At each end of a motor's armature core, something must keep the windings off the steel edges and off the shaft. The core is 26 mm across. Its ten slots lie between circles of 11 and 23.4 mm, with teeth 2.2 mm wide and mouths of 1.8 mm, and folded slot linings run on through this part. From the core's end face, coil heads of 0.425 mm wire stand 6 mm high, and the commutator's back face lies at 7 mm. The shaft is 6.9 mm across at one end of the core and 6.04 mm at the other. One end face also shows five pegs, 1.2 mm wide and 0.25 mm high, on a 4.4 mm radius in line with teeth. The same part should serve both ends, under hot windings; 400,000 a year.

One moulding can do both jobs: a plate over the core's end and a sleeve over the shaft. PA6-GF30 keeps about half its stiffness at 100 °C, enough for a plate that the coils hold against the core, and it fills thin sections.

The plate repeats the core's slots and is 1 mm thick. It is 25.6 mm across, 0.2 mm inside the core all round, so it can't reach the magnets. The slot linings pass through it and hold it in line with the teeth, so it needs no key of its own.

The sleeve is 6.5 mm long. It covers the shaft under the whole coil head, reaches 0.5 mm past it and ends 0.5 mm short of the commutator. A sleeve of the full 7 mm has no play there: moulded 0.1 mm too long, it keeps the commutator from its place. Outside it tapers from 8.7 to 8.5 mm for release, with a wall of about 0.75 mm. Its bore clears the 6.9 mm shaft and so fits the thinner end too.

Five shallow notches take the core's pegs, with 0.1 mm to spare on each side and in depth. They are 0.35 mm deep, so that the plate lies flat; in notches of 0.25 mm, the pegs' own height, a slightly taller peg lifts it. At the other end of the core they stay empty, which costs less than a second mould.

CAD program (CadQuery, mm):

```python
"""Core insulator."""

import cadquery as cq

BALL_BORE = 7
ROTOR_D = 26
SLOTS = 10
TOOTH_W = 2.2
YOKE_D = 11
SHOE_T = 1.3
SLOT_MOUTH = 1.8
INSULATOR_T = 1
SLEEVE_D = 8.5
SLEEVE_L = 6.5  # past the coil heads, but short of the commutator
PEGS, PEG_R, PEG_D, PEG_H = 5, 4.4, 1.2, 0.25  # interlock the laminations
SHANK_D = BALL_BORE - 0.1


def slot_cutter(height):
    """The ten winding slots."""
    teeth = (
        cq.Workplane("XY")
        .polarArray(ROTOR_D / 2 - 4, 0, 360, SLOTS)
        .rect(8, TOOTH_W)
        .extrude(height)
    )
    return (
        cq.Workplane("XY")
        .circle(ROTOR_D / 2 - SHOE_T)
        .circle(YOKE_D / 2)
        .extrude(height)
        .cut(teeth)
    )


def rotor_plate(diameter, height):
    mouths = (
        cq.Workplane("XY")
        .polarArray(ROTOR_D / 2 - 1, 180 / SLOTS, 360, SLOTS)
        .rect(3, SLOT_MOUTH)
        .extrude(height)
    )
    return (
        cq.Workplane("XY")
        .circle(diameter / 2)
        .extrude(height)
        .cut(slot_cutter(height))
        .cut(mouths)
    )


sleeve = cq.Workplane(obj=cq.Solid.makeCone(SLEEVE_D / 2 + 0.1, SLEEVE_D / 2, SLEEVE_L))
bore = cq.Workplane(
    obj=cq.Solid.makeCone(SHANK_D / 2 + 0.13, SHANK_D / 2 + 0.06, SLEEVE_L)
)

# notches for the last lamination's pegs
notches = (
    cq.Workplane("XY")
    .polarArray(PEG_R + PEG_D / 2 + 0.1 - 1.25, 0, 360, PEGS)
    .rect(2.5, PEG_D + 0.2)
    .extrude(PEG_H + 0.1)
)

result = (
    rotor_plate(ROTOR_D - 0.4, INSULATOR_T)
    .union(sleeve)
    .cut(bore)
    .cut(notches)
)
```
